- Closes the rear end of the wrist on a robot's arm, behind the roll drive.
- Datum: the wrist's flat rear face, on the roll axis.
- Wrist: a 100 mm bore with a 1 mm lead-in, and four M4 threads on a 109.5 mm circle at 45 degrees.
- Wires loop inside the bore, so the middle must stay open at least 90 mm wide.
- The forearm passes alongside; its nearest part, a collar on its tube, lies 78 mm from the roll axis.
- IP67: 1 m of water. The cap comes off for service and gets knocked when the arm folds.
- One in each of 60 robots a year.

A round hole that has to be opened again calls for a spigot with an O-ring, and so for a turned piece: 6061-T6, painted outside. Spigot and groove are masked, since a coat of paint would fill the spigot's 0.05 mm of play a side.

The spigot is 99.9 mm across and reaches 7 mm into the bore. Its groove is 96.8 mm across, which leaves a 2 mm cord 1.6 mm of room: a squeeze of 20 percent. Inside, the cap is hollowed to 92 mm for the wires, with 2.4 mm of metal left under the groove.

The outside is 122 mm, so it clears the forearm by 17 mm. The cap stands 30 mm high with a 3 mm crown, and its edge is rounded to 16 mm so that knocks glance off. The side wall is 15 mm thick, which gives the four M4 screws their place. Their heads sit deep, 4 mm above the joint, so short screws do. A boss of 44 mm stands 10 mm high on the crown.

CAD program (FreeCAD, mm):

```python
"""Wrist cap."""

import math

import FreeCAD as App
import Part
from FreeCAD import Vector

CLEAR = {3: 3.4, 4: 4.5, 5: 5.5, 6: 6.6, 8: 9, 10: 11, 12: 13.5}
HEAD = {3: 5.5, 4: 7, 5: 8.5, 6: 10, 8: 13, 10: 16, 12: 18}

FLANGE = 122
BODY = 100
PCD = 111
CAP_H = 30
CAP_SCREWS = 4


def circle_of(pcd, count, start=0):
    angles = [math.radians(start + 360 * k / count) for k in range(count)]
    return [(pcd / 2 * math.cos(a), pcd / 2 * math.sin(a)) for a in angles]


def turned(profile):
    """Revolves corners (diameter, z) about the Z axis; a third number chamfers that corner."""
    corners, points = [Vector(p[0] / 2, 0, p[1]) for p in profile], []
    for k, (corner, p) in enumerate(zip(corners, profile)):
        if len(p) > 2:
            for j in (k - 1, (k + 1) % len(corners)):
                points.append(corner + (corners[j] - corner).normalize() * p[2])
        else:
            points.append(corner)
    face = Part.Face(Part.makePolygon(points + [points[0]]))
    return face.revolve(Vector(0, 0, 0), Vector(0, 0, 1), 360)


def counterbored(part, points, m, mouth, floor, far):
    tools = []
    for x, y in points:
        tools.append(Part.makeCylinder((HEAD[m] + 1) / 2, mouth - floor, Vector(x, y, floor)))
        tools.append(Part.makeCylinder(CLEAR[m] / 2, mouth - far, Vector(x, y, far)))
    return part.cut(tools)


def make_small_cap():
    """A hollow cap on a spigot with an O-ring; z = 0 on the wrist's rear face, +z away from the wrist."""
    spigot, room = BODY - 0.1, BODY - 8
    part = turned([(room, -7), (spigot, -7, 0.8), (spigot, -4.8), (BODY - 3.2, -4.8), (BODY - 3.2, -2.15),
                   (spigot, -2.15), (spigot, 0), (FLANGE, 0),
                   (FLANGE, CAP_H), (0, CAP_H), (0, CAP_H - 3), (room, CAP_H - 3, 6)])
    rim = [e for e in part.Edges if abs(e.CenterOfMass.z - CAP_H) < 0.001]
    part = part.makeFillet(16, rim)
    return counterbored(part, circle_of(PCD - 1.5, CAP_SCREWS, 45), 4, CAP_H, 4, 0)


boss = turned([(0, CAP_H), (44, CAP_H), (44, CAP_H + 10, 2), (0, CAP_H + 10)])

result = make_small_cap().fuse(boss).removeSplitter()
Part.show(result)
```
